This cap closes the bottom outlet of a drone's water tank and feeds the pump. The spout points down and has a 64 mm thread of 3 mm pitch, a 48 mm bore and a length of 22 mm, with a flange 76 mm across and 3 mm thick at its root. Between cap and spout goes a rubber ring, 65 mm outside, 46 mm inside and 2 mm thick, squeezed by 0.3 mm. The same ring must hold down a round strainer, 50 mm across and 0.5 mm thick, slotted within a 41 mm circle. Water leaves through an elbow with an M16 × 1.5 stud 8 mm long, screwed in from below on the centre line. Flow is 10 L/min. Crews take the cap off by hand to rinse the strainer. It must bear mild cleaner. 150 a year.

The cap is seal, strainer holder and pipe fitting in one, so its floor does most of the work. It is turned from polypropylene, which suits the cleaner and a run of 150.

The floor is 10 mm thick. A seat 50.4 mm across and 0.5 mm deep takes the strainer flush, so the rubber ring overlaps its rim by 2 mm and clamps it. Below the slots a recess, 42 mm across and 2 mm deep from the floor's face, lets water from every slot run to the middle. That leaves 8 mm for the M16 × 1.5 thread, the full length of the elbow's stud.

The outside is 80 mm across, with ten flutes 2.5 mm deep for the fingers and at least 5.5 mm of wall over the thread. The skirt is 17 mm deep and stops 3.7 mm short of the spout's flange, so the rubber always closes first.

The model, in build123d:

```python
"""Drain cap, drawn upside down: on the tank its mouth looks up."""

from build123d import *

DRAIN_D = 64
RELIEF_W = 5
DRAIN_CAP = (80, 17, 10, 10)
STRAINER_D = 50
STRAINER_T = 0.5
ELBOW_D = 16
BASE = (Align.CENTER, Align.CENTER, Align.MIN)
SUB = Mode.SUBTRACT


def outline(points):
    """A face from corners (u, v) or (u, v, radius)."""
    face = Face(Wire.make_polygon([(p[0], p[1], 0) for p in points]))
    for p in points:
        if len(p) > 2:
            face = face.fillet_2d(p[2], [face.vertices().sort_by_distance((p[0], p[1], 0))[0]])
    return face if face.normal_at().Z > 0 else -face


def turned(points):
    """A round piece from its half section (radius, z)."""
    with BuildPart() as piece:
        with BuildSketch(Plane.XZ):
            add(outline(points))
        revolve(axis=Axis.Z)
    return piece.part


FLUTE_D = 12
FLUTE_DEPTH = 2.5


def cap_section(size, thread):
    """The floor's inside is z = 0; the mouth looks down."""
    d, deep, floor, _ = size
    r, t = d / 2, thread / 2
    return [(0, floor), (r - 4, floor), (r, floor - 4), (r, 1 - deep), (r - 1, -deep), (t + 1, -deep), (t, 1 - deep), (t, -RELIEF_W), (t + 0.5, -RELIEF_W), (t + 0.5, 0), (0, 0)]


def screw_cap(size, thread):
    blank = turned(cap_section(size, thread))
    with BuildPart() as cap:
        add(blank)
        with PolarLocations(size[0] / 2 + FLUTE_D / 2 - FLUTE_DEPTH, size[3]):
            Cylinder(FLUTE_D / 2, 80, mode=SUB)
    return cap.part


blank = screw_cap(DRAIN_CAP, DRAIN_D)
with BuildPart() as cap:
    add(blank)
    Cylinder(ELBOW_D / 2, 40, mode=SUB)  # M16 x 1.5 for the elbow
    Cylinder(STRAINER_D / 2 + 0.2, STRAINER_T, align=BASE, mode=SUB)
    Cylinder(STRAINER_D / 2 - 4, 2, align=BASE, mode=SUB)

result = cap.part
```
